- Grips a motor's power cable where it leaves its outlet, against a tug of 100 N, and presses a rubber sleeve onto the jacket as a seal.
- Datum: end face of the outlet's threaded spigot, distances outward along the cable. The clamp stands on this face.
- Cable 7 mm across; tight rubber sleeve on it, 8.4 outside before it is pushed on, running right through the clamp.
- Nut round it: bore 10.4 up to 2.7 from the datum, then a cone that narrows to 8.5 at 4.5. Tightening drives the cone toward the spigot.
- The nut turns; sleeve and cable must not turn with it.
- Up to about 110 °C, splashing water.
- 20,000 a year.

The nut offers a cone, so the clamp turns its axial push into an inward grip. It is a ring with eight fingers. The closed ring at its foot is 0.9 mm high and stands on the spigot; the fingers bend from there. The clamp also lies between cone and sleeve, so it must not turn with the nut and drag the rubber round. Friction at its foot can't hold it: the cone leans 28° to the axis, so it presses on the tips with 1 / sin 28° = 2.1 times the force under the foot; at like friction and nearly the same radius it would turn the clamp with about twice what the foot can hold, and sleeve and cable would take the rest. So four lugs on the foot's underside, 2 mm wide, 0.5 mm thick and 0.8 mm high, stand in notches of the spigot's end. The outlet's designer is asked for these four notches, 90° apart, 2.2 mm wide, 1 mm deep and right through the spigot's wall; without them the clamp can't seat. They leave 1 mm of the sleeve's 2 mm seat in the spigot unbroken.

Sizes are those of the closed clamp. The foot is 9.9 mm outside, which passes the 10.4 bore, and 8.5 inside, close round the sleeve. The tips are pressed in by 0.3 mm to 7.9 inside, so they squeeze the sleeve by at least 0.25 mm a side. The tips meet the cone 3.7 mm from the datum; with the lugs the piece is 4.5 mm long.

Fingers 0.7 mm thick with 1 mm slits must bend without cracking, so the material is unfilled PA6, injection-moulded on a pin. The grip at 100 N has to be tested hot.

The model, in CadQuery:

```python
"""Cable clamp. A ring of fingers on the spigot's end, drawn as the nut's cone has closed them on grommet and jacket."""

import cadquery as cq

DRAFT = 1  # degrees, on the sides of the slits and lugs
GLAND_L = 4.5
NUT_HOLE = 8.5
NUT_BORE = 10.4
NUT_BORE_L = 7.2
NUT_SHOULDER = 9
CLAMP_D, CLAMP_T, CLAMP_RING, CLAMP_CLOSE, CLAMP_FINGERS, CLAMP_SLIT = 9.9, 0.7, 0.9, 0.3, 8, 1
CLAMP_LUGS, CLAMP_LUG_W, CLAMP_LUG_T, CLAMP_LUG_H = 4, 2, 0.5, 0.8  # in notches of the spigot's end, 2.2 wide and 1 deep: the clamp can't turn with the nut


def clamp_bore():
    """The inside of the cable clamp, up to where its fingers meet the nut's cone: (radius, z)."""
    bore, tip = CLAMP_D / 2 - CLAMP_T, CLAMP_D - 2 * CLAMP_CLOSE
    length = NUT_BORE_L + (NUT_SHOULDER - NUT_BORE_L) * (NUT_BORE - tip) / (NUT_BORE - NUT_HOLE) - GLAND_L
    return [(bore + 0.02, 0), (bore, CLAMP_RING), (bore - CLAMP_CLOSE, length)]


inside = clamp_bore()
clamp = (
    cq.Workplane("XZ")
    .polyline([(r + CLAMP_T, z) for r, z in inside] + inside[::-1])
    .close()
    .revolve(360, (0, 0, 0), (0, 1, 0))
)
slits = (
    cq.Workplane("XY")
    .workplane(offset=CLAMP_RING)
    .polarArray(CLAMP_D / 2 - CLAMP_T, 0, 360, CLAMP_FINGERS)
    .rect(3, CLAMP_SLIT)
    .extrude(inside[-1][1], taper=-DRAFT)
)
lugs = (  # lugs under the foot, below every second slit
    cq.Workplane("XY")
    .polarArray(inside[0][0] + 0.05 + CLAMP_LUG_T / 2, 0, 360, CLAMP_LUGS)
    .rect(CLAMP_LUG_T, CLAMP_LUG_W)
    .extrude(-CLAMP_LUG_H, taper=DRAFT)
)

result = clamp.cut(slits).union(lugs)
```
